A toy quadcopter of 85 g stands on four feet, one under each rotor. Each foot needs a sole that keeps the toy from sliding on a smooth table while the rotors start, and that softens landings and drops from 1 m.

Measured upward from the foot's flat underside:
- The underside is a disc 8.8 mm across.
- A 3.6 mm hole runs through it; the inner face of the floor is at 3.1 mm.
- A gear turns above the hole, its lower face at 8.7 mm.
- The sole goes on from outside, on a closed toy, by hand and without adhesive.
- It must not be pulled off easily by a child.

600,000 a year; dry rooms, 5 to 35 °C.

Grip and cushioning ask for a rubbery material, and so does the fitting: a soft stem can be squeezed through a hole that it then fills. A thermoplastic elastomer does this and is injection moulded like any other plastic, with no curing.

The sole is a disc of 8.2 mm, just inside the foot's edge, and 0.9 mm thick. A 3.6 mm stem fills the hole over the floor's 3.1 mm.

Above the floor the stem widens into a barb of 4.4 mm. Its head tapers to 2.8 mm at the top, so it enters the hole by itself and is pushed home with a thumb. The flat underside of the barb then resists being pulled out. The head ends 4.6 mm above the foot's underside, about 4 mm clear of the gear.

The barb is an undercut, but the material is soft enough to be stripped out of the mould, so no slide is needed.

The part in OpenSCAD (millimetres):

```openscad
// Foot pad. Its barbed head is pushed up through the foot's floor.
// Heights count from the sole's underside, 0.9 below the foot's.

$fn = 96;

PAD_D = 8.2;
PAD_HEIGHT = 0.9;
PAD_HOLE_D = 3.6;
PAD_STEM_TOP = 4;
PAD_BARB = 0.4;
PAD_HEAD = 1.5;

r = PAD_D / 2;
stem = PAD_HOLE_D / 2;
top = PAD_STEM_TOP + PAD_HEAD;

rotate_extrude()
    polygon([
        [0, 0],
        [r - 0.3, 0],
        [r, 0.3],
        [r, PAD_HEIGHT],
        [stem, PAD_HEIGHT],
        [stem, PAD_STEM_TOP],
        [stem + PAD_BARB, PAD_STEM_TOP],
        [stem + PAD_BARB, PAD_STEM_TOP + 0.3],
        [stem - PAD_BARB, top],
        [0, top]
    ]);
```
